- Holds a sheet-metal guard off the back of a water-cooled chamber, over live heater terminals.
- Chamber back: 304L sheet, 5 thick, with water behind it, so it can't be drilled through.
- Guard: 1.5 sheet whose outer face lies 109 from the chamber back. Each post takes one M5 × 10 button-head screw, put in from outside.
- Two posts carry each guard. A person may lean on a guard with 200 N in any direction.
- The guard comes off for service.
- 100 a year.

The guard's inner face is 109 − 1.5 = 107.5 from the chamber, and that is the post's length. The foot is a plain flat face, welded to the sheet, so the water space stays closed.

Sideways load sets the diameter. All 200 N may land beside one post, which gives 200 × 107.5 = 21,500 N mm at its foot. A 12 bar has a section modulus of 170 mm³, so it sees 127 MPa, below the 170 MPa yield of 304L.

The free end is tapped M5, 13 deep. The screw enters 8.5 after passing the guard, so it can't bottom, and 3.5 of wall remains round the thread.

Made from 12 mm 304L bar, the post needs only facing to length, a broken edge and a tapped hole. The outside stays as drawn.

The model, in CadQuery:

```python
"""Guard post."""

import math
import cadquery as cq

COARSE = {3: 0.5, 4: 0.7, 5: 0.8, 6: 1, 8: 1.25, 10: 1.5, 16: 2}
EDGE, DRILL_POINT = 0.5, math.tan(math.radians(20)) / 2  # a broken edge; the height of a 140 degree point, in diameters
SHELL_L = 680
FLANGE_T = 70
SEAL_X = 943
SHELL_X = SEAL_X + FLANGE_T
BACK_X = SHELL_X + SHELL_L
GUARD_POST_D, GUARD_THREAD = 12, 13
GUARD_XS = (BACK_X + 3, 1802)
GUARD_T = 1.5


def core_size(size):
    return round(size - COARSE[size], 1)


def socket(size, mouth, floor, beyond=3, point=DRILL_POINT):
    """A tapped hole from its mouth down: the thread, and the core hole that runs on for some pitches."""
    core = core_size(size)
    bottom = floor - beyond * COARSE[size]
    return (
        cq.Workplane("XZ")
        .polyline([
            (0, mouth),
            (size / 2, mouth),
            (size / 2, floor),
            (core / 2, floor),
            (core / 2, bottom),
            (0, bottom - core * point),
        ])
        .close()
        .revolve(360, (0, 0, 0), (0, 1, 0))
    )


GUARD_POST_L = GUARD_XS[1] - GUARD_T - BACK_X
length = GUARD_POST_L

result = (
    cq.Workplane("XY")
    .circle(GUARD_POST_D / 2)
    .extrude(length)
    .faces(">Z")
    .edges()
    .chamfer(EDGE)
    .cut(socket(5, length, length - GUARD_THREAD))
)
```
